Background: a cleaning robot's front bumper slides back 5 mm on two guide pins and trips two switches. On each side of the robot one bracket holds one guide and one switch under the chassis.

Datum: the chassis underside, and the plane that the bumper's spring bears on, facing forward.
- Guide axis and switch axis both lie 20 mm below the chassis, 55 mm apart, and point forward. On the left side the guide is outboard to the left, on the right side to the right.
- Guide bush: 12.08 mm shank, 18 mm flange behind. The spring round it is 15 mm outside.
- Switch: M12 neck, case 49 × 17.5 mm behind.
- Chassis holes of 5.5 mm, 20 mm behind the plane, 55 mm apart, reached from above only.
- Load: up to 70 N at the guide, in any direction.
- Splashes from the floor.
- 3,000 a year, two in each robot.

One shape should serve both sides, so I make it symmetrical. Both holes in the front web are 12 mm: one takes the bush as a press fit, the other the neck of the switch. Fitted on the other side, they simply change places. So each hole must pass the M12 thread, up to 11.97 mm, and still grip the 12.08 mm shank. Laser cutting holds only about 0.1 mm either way, so both holes are cut small and reamed, to measure 12.00 to 12.04 mm once plated.

It is a plain angle in 3.04 mm S235, laser cut, reamed in those two holes, bent once and zinc plated. The top leg runs 30 mm back under the chassis. Its two M5 threads are cut in the sheet itself, nearly four turns, because screws come from above and nobody can hold a nut below.

The web is 83 mm wide and reaches 34 mm down, so 8 mm of metal stays under the holes. A push of 70 N at the guide, 20 mm down, loads the bend with 1.4 N m. The guide stands only 14 mm from the end of the web, so of the bend's 83 mm I count 34 mm: 14 mm outboard of the guide and 20 mm inboard. That is 52 mm³ and gives 27 MPa, against a yield of 235 MPa. The lower corners are rounded to 6 mm.

CAD program (CadQuery, mm):

```python
"""Bumper bracket. Carries one guide and one switch; its front face is x = 0, its top z = 0."""

import cadquery as cq

SIDES = (1, -1)  # left, right
PLATE = 3.04
FLOOR_Z = 180  # top of the chassis
UNDER_Z = FLOOR_Z - PLATE
BUSH_HOLE = 12
GUIDE_Y = 135
SWITCH_Y = 80
GUIDE_Z = 157

apart, drop = GUIDE_Y - SWITCH_Y, UNDER_Z - GUIDE_Z
bottom = -drop - 14

bracket = (
    cq.Workplane("XZ")
    .polyline([(0, bottom), (0, 0), (-30, 0), (-30, -PLATE), (-PLATE, -PLATE), (-PLATE, bottom)])
    .close()
    .extrude((apart + 28) / 2, both=True)
)
bracket = bracket.edges(cq.selectors.NearestToPointSelector((0, 0, 0))).fillet(2 * PLATE)
bracket = bracket.edges(cq.selectors.NearestToPointSelector((-PLATE, 0, -PLATE))).fillet(PLATE)
bracket = bracket.edges("|X and <Z").fillet(6)

bracket = (
    bracket.copyWorkplane(cq.Workplane("YZ"))
    .pushPoints([(side * apart / 2, -drop) for side in SIDES])
    .circle(BUSH_HOLE / 2)
    .cutBlind(-PLATE)
)
bracket = (
    bracket.copyWorkplane(cq.Workplane("XY"))
    .pushPoints([(-20, side * apart / 2) for side in SIDES])
    .circle(5 / 2)
    .cutBlind(-PLATE)
)

result = bracket
```
